This is the bearing on which a robot finger turns. It sits in an aluminium post 5.5 mm wide with a 4.5 mm bore, chamfered 0.3 mm at the side where the bush goes in, and a ground steel pin of 2.96 mm runs through it. The pin is 12.4 mm long and lies in 3 mm holes in the finger's two nylon walls, kept in by a screw in each end. The walls' inner faces stand 8.0 mm apart, centred on the post.

The finger swings 90 degrees, slowly, with about 155 N on the pin when a fingertip holds 1 kg. The middle of its pad is about 76 mm away, and users notice sideways wobble there. Flat links lie against both sides of the post; their nearest edges are 3.8 mm from the pin's axis. The joint gets grease at assembly and none later. We use 400 a year.

Wobble decides the length. With 0.04 mm of play, a bush as wide as the post lets the tip move 0.04/5.5 x 76 = 0.55 mm to either side. I let it stand out on both sides to 7.6 mm, which brings that to 0.4 mm and leaves 0.2 mm to each nylon wall. The pin's own play of 0.04 mm in the walls adds 0.04/12.4 x 76 = 0.25 mm with either length of bush.

Phosphor bronze suits a slow, greased steel pin. The pressure is 155/(3 x 7.6) = 6.8 MPa, which is low for it.

It is turned from bar. The body is 4.52 mm, a press fit of 0.02 mm in the post, with a chamfer at the end that enters first. A flange at the other end stops against the post, so that the bush is pressed home without a gauge. The mouth of the post's chamfered bore is 5.1 mm across (4.5 + 2 x 0.3), and a flange no wider than that would meet only an edge. So the flange is 5.8 mm, which gives it a seat 0.35 mm wide; at 2.9 mm radius it stays clear of the links. The 3 mm bore is reamed, and chamfered on the flange side where the pin goes in.

CAD program (build123d, mm):

```python
"""Knuckle bush. Wider than the post, against the finger's tilt."""

from build123d import *

ADD = Mode.ADD
CUT = Mode.SUBTRACT
PRESS = 0.02
LEAD_IN = 0.3
PIN_D = 3
LUG_HALF = 2.75
KNUCKLE_BUSH_D, KNUCKLE_BUSH_HALF, KNUCKLE_FLANGE = 4.5, 3.8, 5.8  # the flange seats outside the 5.1 mouth of the post's bore


def disc(centre, r):
    return Pos(*centre) * Face(Wire.make_circle(r))


def prisms(sketch, plane, spans, mode):
    """Extrudes a sketch, or a list of them, over each span along the plane's normal."""
    for_all = sketch if isinstance(sketch, list) else [sketch]
    return extrude([plane.offset(a) * s for s in for_all for a, _ in spans], spans[0][1] - spans[0][0], dir=plane.z_dir, mode=mode)


def along_z(sketch, z0, z1, mode=ADD, at=Location()):
    """Extrudes an (x, y) sketch."""
    return prisms(sketch, Plane(at), [(z0, z1)], mode)


def lead_in(mouth, inward, d, at=Location()):
    """Chamfers a bore's mouth."""
    start = Plane(Vector(mouth) - Vector(inward) * 0.05, z_dir=inward)
    add(at * Solid.make_cone(d / 2 + LEAD_IN + 0.05, d / 2 - 0.05, LEAD_IN + 0.1, start), mode=CUT)


with BuildPart() as bush:
    Cylinder((KNUCKLE_BUSH_D + PRESS) / 2, 2 * KNUCKLE_BUSH_HALF)
    chamfer(bush.edges().sort_by(Axis.Z)[0], LEAD_IN)
    along_z(disc((0, 0), KNUCKLE_FLANGE / 2), LUG_HALF, KNUCKLE_BUSH_HALF)
    Cylinder(PIN_D / 2, 2 * KNUCKLE_BUSH_HALF, mode=CUT)
    lead_in((0, 0, KNUCKLE_BUSH_HALF), (0, 0, -1), PIN_D)

result = bush.part
```
